- Holds the outer ring of a motor's front ball bearing firmly in its seat, without play.
- Datum: the ring's exposed face z = 0, bearing axis.
- Bearing: 40 mm outside. Its inner ring, 24.4 mm across, turns at up to 6,000 rpm with a 24 mm shaft collar, and must stay clear, as must the seal.
- Seat's hub: face at z = -0.2, with three M3 threads on a 54 mm circle at 90, 210 and 330 degrees.
- Wanted: 200 to 1,000 N on the ring, across the height tolerances of bearing and hub.
- Room: radius 38, and z = 5 including screw heads.
- About 85 °C, greased surroundings.
- Quantity: 5,000 a year.

The ring stands 0.2 mm above the hub, so a plate screwed to the hub has to bend down by that much, and its stiffness sets the force. A rigid plate would turn a few hundredths of height error into a large change of load. A thin spring plate changes it less.

I use a flat ring of 301 spring steel, 1.5 mm thick, blanked from hard strip so that it needs no heat treatment. The screws pull at 27 mm radius and the bearing pushes back at 20 mm, which gives a 7 mm lever to bend over. I estimate 200 to 1,000 N over the tolerances, to be tested.

The 34 mm bore laps the bearing by 3 mm all round and leaves 4.8 mm to the turning inner ring. The outside is 64 mm, which puts 3.3 mm of steel beyond the 3.4 mm screw holes. With M3 pan heads on top it reaches z = 3.9. Tumbling takes off the burrs, which could otherwise get into the bearing.

The part in CadQuery (millimetres):

```python
"""Bearing keeper."""

import math
import cadquery as cq

KEEPER_D, KEEPER_BORE, KEEPER_T, KEEPER_CIRCLE = 64, 34, 1.5, 54
KEEPER_ANGLES = (90, 210, 330)
CLEAR = {3: 3.4, 4: 4.5}  # clearance holes


def turned(point, angle):
    c, s = math.cos(math.radians(angle)), math.sin(math.radians(angle))
    return (point[0] * c - point[1] * s, point[0] * s + point[1] * c)


KEEPER_SCREWS = [turned((KEEPER_CIRCLE / 2, 0), a) for a in KEEPER_ANGLES]

keeper = (
    cq.Workplane("XY")
    .circle(KEEPER_D / 2)
    .circle(KEEPER_BORE / 2)
    .pushPoints(KEEPER_SCREWS)
    .circle(CLEAR[3] / 2)
    .extrude(KEEPER_T)
)

result = keeper
```
